- Carries the name on the front of a plastic equipment case and closes a shallow hollow behind it.
- Datum: centre of the field, x to the right, z up. All supports end in one upright plane.
- Supports: ribs 2 mm thick at x = ±58, a shelf 2 mm thick at z = -23.5, and the case's rim from z = 13.5 up to the lid seam at z = 25.
- Four bosses with 1.7 mm holes for 2.2 mm tapping screws, at x = ±52, z = -17 and 7.5.
- It must stay clear of the seam, since the lid opens there.
- No load but knocks and hands; rain and sun.
- 50 a year.

A flat plate on a ready-made frame needs no forming, so it is laser cut from 1 mm 5052-H32 sheet, tumbled to take off the burr, and painted.

- The outline is 115 x 46 mm. Its side and lower edges lap 0.5 mm onto the 2 mm ribs and shelf, so every edge is backed but at the two lower corners. There the 3 mm radius stops 0.5 mm short of the inner corner between rib and shelf; the gap is too small for a finger, but also too small to count on as a drain: a drop hangs in it, and rain that gets behind the plate can stand on the shelf.
- The top edge reaches z = 23: it lies on the rim for 9.5 mm and stops 2 mm below the seam.
- The corners have a 3 mm radius, because hands pass here at the lid.
- The four holes are 2.4 mm, which gives the screws 0.2 mm of freedom over the moulded bosses.

CAD program (CadQuery, mm):

```python
"""Name plate, drawn lying flat: y is the brief's z (up), and z runs outward from the back, which lies on the supports at z = 0."""

import cadquery as cq

NAME_W, NAME_H, NAME_T, NAME_SCREWS = 118, 50, 1, [(u, v) for u in (-52, 52) for v in (-17, 7.5)]

size = (NAME_W - 3, NAME_H - 4)
thick = NAME_T
corner = 3
hole_d = 2.4

result = (
    cq.Workplane("XY")
    .box(*size, thick, centered=(True, True, False))
    .edges("|Z")
    .fillet(corner)
    .cut(cq.Workplane("XY").pushPoints(NAME_SCREWS).circle(hole_d / 2).extrude(thick))
)
```
